- Holds two emergency stop buttons, two fans and a loudspeaker on a robot's frame, just inside a removable rear cover.
- Datum: centreline, the cover's inner face, and the height of the fans' centres.
- Uprights: 30 mm profile; outer sides at ±143 mm, with a nut slot 30 mm forward of the cover.
- Buttons: for 22.3 mm holes, at ±80, 75 mm up. Their collars are 29.5 mm across, and the heads, 40 mm across, stand 20 to 39 mm off their mounting face, outside the 3 mm cover, which has 44 mm holes to pass them.
- Fans: 80 mm square, 25 deep, at ±55; holes on 71.5 mm for M4 button-head screws, air opening 76.
- Speaker: 66 mm square, at 0, 75 mm up; holes on 56 mm for M4 button-head screws, cone 56.
- Load: a 75 N blow on one button.
- Quantity: 120 a year.

A button that gives way feels broken, so the panel must be stiff although it is mostly holes. It is a channel bent from 3 mm aluminium sheet, 292 mm wide and 160 high. Its legs reach 39 mm forward over the uprights' outer sides, where two M5 screws a side, 130 mm apart, go into the slots.

The face stands 3 mm inside the cover, so the cover comes off freely and the button heads begin 14 mm outside it. The M4 button heads on the face are 2.2 mm high and fit in that gap; 4 mm cap heads would not.

The height follows from what it holds: fans below, speaker and buttons above, with 2 mm between fan and speaker.

At a button, the hole and the fan's opening leave about 80 mm of the 160 mm height. With hinged edges, 75 N gives 3,760 / 121 = 31 MPa and about 1.4 mm of bending. The bent legs make it less.

All holes are cut by laser, and nothing needs tapping.

CAD program (CadQuery, mm):

```python
"""Stop panel.

The part's origin lies on the centreline, on the panel's rear face (3 mm forward of the cover's inner face)
and at its lower edge (45 mm below the fans' centres); y points to the rear and z up.
Constants such as REAR_Y and FAN_Z count from the robot's middle and from the floor.
"""

import cadquery as cq

WALL = 3  # formed covers
SHEET = 3  # bent brackets; also their inside radius
REAR_Y = 225
BOSS_H = 15
STOP_X = 80
STOP_Z = 1150
PANEL_HOLE = 22.3
FAN_X = 55
FAN_Z = 1075
FAN_HOLES = 71.5
FAN_BORE = 76
SPEAKER_HOLES = 56
SPEAKER_BORE = 56
PANEL_Y, PANEL_LEG, PANEL_EDGE = REAR_Y - WALL - 3, 39, 15
STOP_PANEL_Z = (FAN_Z - 45, STOP_Z + 40)
PROFILE = 30
FRAME_X = 128
BACK_Y = REAR_Y - WALL - BOSS_H - PROFILE / 2
CLEAR = {3: 3.4, 4: 4.5, 5: 5.5, 6: 6.6, 8: 9}
BOTH = (-1, 1)


def grid(a, b, about=(0, 0)):
    return [(about[0] + i * a / 2, about[1] + j * b / 2) for i in BOTH for j in BOTH]


low, high = STOP_PANEL_Z
height = high - low
STOP_BUTTONS = [(s * STOP_X, STOP_Z - low) for s in BOTH]
FANS = [(s * FAN_X, FAN_Z - low) for s in BOTH]
SPEAKER = (0, STOP_Z - low)
PANEL_SCREWS = [(BACK_Y - PANEL_Y, z) for z in (PANEL_EDGE, height - PANEL_EDGE)]
FAN_SCREWS = [p for fan in FANS for p in grid(FAN_HOLES, FAN_HOLES, fan)]
SPEAKER_SCREWS = grid(SPEAKER_HOLES, SPEAKER_HOLES, SPEAKER)


def rounded_block(width, back, radius):
    """An upright block from the legs' ends to its back, with the two rear corners rounded."""
    return (
        cq.Workplane("XY", origin=(0, -PANEL_LEG, 0))
        .box(width, PANEL_LEG + back, height, centered=(True, False, False))
        .edges("|Z and >Y")
        .fillet(radius)
    )


# A channel round the rear uprights, with its face just inside the rear shell
inside = 2 * FRAME_X + PROFILE
panel = rounded_block(inside + 2 * SHEET, 0, 2 * SHEET).cut(rounded_block(inside, -SHEET, SHEET))

# Screws through both legs
panel = (
    panel.copyWorkplane(cq.Workplane("YZ"))
    .pushPoints(PANEL_SCREWS)
    .circle(CLEAR[5] / 2)
    .extrude(inside, both=True, combine="cut")
)

# Stop buttons, fans and speaker in the face
result = (
    panel.copyWorkplane(cq.Workplane("XZ"))
    .pushPoints(STOP_BUTTONS)
    .circle(PANEL_HOLE / 2)
    .cutBlind(SHEET)
    .pushPoints(FANS)
    .circle(FAN_BORE / 2)
    .cutBlind(SHEET)
    .pushPoints([SPEAKER])
    .circle(SPEAKER_BORE / 2)
    .cutBlind(SHEET)
    .pushPoints(FAN_SCREWS + SPEAKER_SCREWS)
    .circle(CLEAR[4] / 2)
    .cutBlind(SHEET)
)
```
